A crane's trolley drags its supply cables along a track beside the girder. This arm reaches from a post on the trolley, over a railing, to a hanging strip that tows the first cable carrier.

Datum: the centre of the post's top.

- Post: 63.5 mm square, upright, cut off level.
- Strip: 76 mm wide, upright; its near face is 614 mm out from the datum.
- The tow pin acts on the strip, about 340 mm below the datum.
- The railing crosses 182 mm out; its top is 154 mm below the datum, and the arm passes over it at every trolley position.
- Pull: 300 N along the track, either way, reversing at each trip.
- Three cables of 18 to 28 mm follow the arm.
- One for each crane, 12 a year.

The pull bends the arm sideways and, because the pin hangs low, also twists it. A closed section suits both. Square tube of 63.5 mm with a 3.2 mm wall has a modulus of 1.42 × 10⁴ mm³. The bending moment at the post is 300 × 0.614 = 184 N m, or 13 MPa, so S235 is ample and reversing loads do no harm.

The tube is as wide as the post, so it lies flush on the post's top and can be welded along both sides. It starts at the post's back face and is 645 mm long, which brings its square end against the strip's face for the second weld.

Lying on top of the post, it keeps the full 154 mm over the railing. Two saw cuts finish it; there are no holes.

The model, in CadQuery:

```python
"""Tow arm, along z from the post's back face toward the strip; y points up.

The origin lies on the tube's axis, 31.75 behind the centre of the post's top and 31.75 above it.
"""

import cadquery as cq

INCH, TUBE_WALL = 25.4, 3.2
T13 = 12.7
GAUGE = 2500
TRACK_Y = 1800
CARRIER_WIDE = 100
TOW_PIN_LONG = 40
TOW_GAP = (TOW_PIN_LONG - T13) / 2
w, h, wall, r = 2.5 * INCH, 2.5 * INCH, TUBE_WALL, 5  # GUARD_POST
TOW_ARM_LONG = TRACK_Y + CARRIER_WIDE / 2 + TOW_GAP - GAUGE / 2 + w / 2

bore = (
    cq.Workplane("XY")
    .rect(w - 2 * wall, h - 2 * wall)
    .extrude(TOW_ARM_LONG)
    .edges("|Z")
    .fillet(r - wall)
)

result = (
    cq.Workplane("XY")
    .rect(w, h)
    .extrude(TOW_ARM_LONG)
    .edges("|Z")
    .fillet(r)
    .cut(bore)
)
```
